Motor leads run down the middle of a waterjet head's hollow drive, beside a water tube. A sleeve turns with them and shields them from the reducer's input, which spins at up to 3000 rpm. Heights are from the floor of the sleeve's seat.
- Seat: 18.5 mm H7 in the spindle, 22 mm long. Nothing else holds the sleeve.
- Reducer and pulley: from 24 to 81 mm, with a bore of at least 21 mm.
- Slip ring: its rotor, for a 19.05 mm shaft, sits from 122 to 182 mm and is held by two M4 set screws. Its leads come out underneath and must get inside the sleeve.
- Inside: a 6.35 mm tube on the axis, which turns with the sleeve, and a lead bundle up to 4 mm thick on each side of it.
- A fixed roof begins at 187.5 mm.
- The sleeve turns at 60 rpm.
- Yearly need: 200.

The diameters leave little choice. The slip ring asks for 19.05 mm outside, which runs in the 21 mm bore with 1 mm of air all round. A 16 mm bore leaves 4.8 mm beside the tube, enough for a 4 mm bundle. The bundles don't wind round the tube, because tube, leads and sleeve turn together. The wall is then 1.5 mm.

It is turned from 304 stainless, which resists the points of the rotor's set screws better than aluminium would.

The lower 25 mm are turned to 18.54 mm js6. In the H7 seat that keeps at least 0.012 mm of interference, and the seat's floor stops the sleeve.

Two opposite slots, 26 x 8 mm, let one bundle in on each side. They lie from 91 to 117 mm, in the gap between the spinning pulley and the slip ring. The sleeve is 183 mm long, so it supports the whole rotor and stays clear of the roof.

The leads bend over the slots' edges and could chafe through to the metal if these were sharp, so they are rounded to 0.5 mm, inside and outside. The 1.5 mm wall has room for both roundings.

The part in FreeCAD (millimetres):

```python
"""Wire sleeve. Turns with the spindle, carries the slip ring's rotor and keeps the wires off the reducer's fast bore.
Its origin is on the floor of its seat, which lies at 267 in the heights named _Z."""

import FreeCAD as App
import Part
from FreeCAD import Vector

PRESS = 0.04
LEAD_IN = 0.5
CASE_Z = 311
SLEEVE_D, SLEEVE_BORE, SLEEVE_SEAT_D, SLEEVE_Z, SLEEVE_L = 19.05, 16, 18.5, 267, 183
SLEEVE_WINDOW, SLEEVE_WINDOW_Z = (26, 8), 371
WINDOW_ROUND = 0.5  # the leads bend over the windows' edges
C_GEAR = dict(od=95, flange=8, bolts=(42, 12, 0), body=74, depth=25.5, out_z=19, length=51.5, bore=21, shaft=26,
              out_d=62, pilot=36, out_bolts=(23, 8, 22.5), out_m=4, in_d=34, in_bolts=(13.75, 6, 0), in_z=31.5)
C_OUT_Z = CASE_Z - C_GEAR["out_z"]


def profile(*points):
    """A section in the XZ plane; for a turned piece, (radius, height) points."""
    corners = [Vector(x, 0, z) for x, z in points]
    return Part.Face(Part.makePolygon(corners + corners[:1]))


def sleeve_window():
    length, width = SLEEVE_WINDOW
    z, x = SLEEVE_WINDOW_Z - SLEEVE_Z, width / 2
    low, high = z - length / 2, z + length / 2
    a, b = Vector(x, 0, low + x), Vector(x, 0, high - x)
    c, d = Vector(-x, 0, high - x), Vector(-x, 0, low + x)
    edges = [
        Part.LineSegment(a, b).toShape(),
        Part.Arc(b, Vector(0, 0, high), c).toShape(),
        Part.LineSegment(c, d).toShape(),
        Part.Arc(d, Vector(0, 0, low), a).toShape(),
    ]
    return Part.Face(Part.Wire(edges))


r, inside, end, step = SLEEVE_D / 2, SLEEVE_BORE / 2, (SLEEVE_SEAT_D + PRESS) / 2, C_OUT_Z - SLEEVE_Z
sleeve = profile((inside, 0), (end - 0.3, 0), (end, 1), (end, step - 1), (r, step), (r, SLEEVE_L - LEAD_IN),
                 (r - LEAD_IN, SLEEVE_L), (inside, SLEEVE_L)).revolve(Vector(0, 0, 0), Vector(0, 0, 1), 360)
window = sleeve_window().translated(Vector(0, -SLEEVE_D, 0)).extrude(Vector(0, 2 * SLEEVE_D, 0))
sleeve = sleeve.cut(window)
# The windows' rims, inside and outside, without the short edges that run through the wall
rims = [edge for edge in sleeve.Edges if edge.BoundBox.XMax < inside - 1 and edge.BoundBox.ZLength > 1]
sleeve = sleeve.makeFillet(WINDOW_ROUND, rims)

result = sleeve
Part.show(result)
```
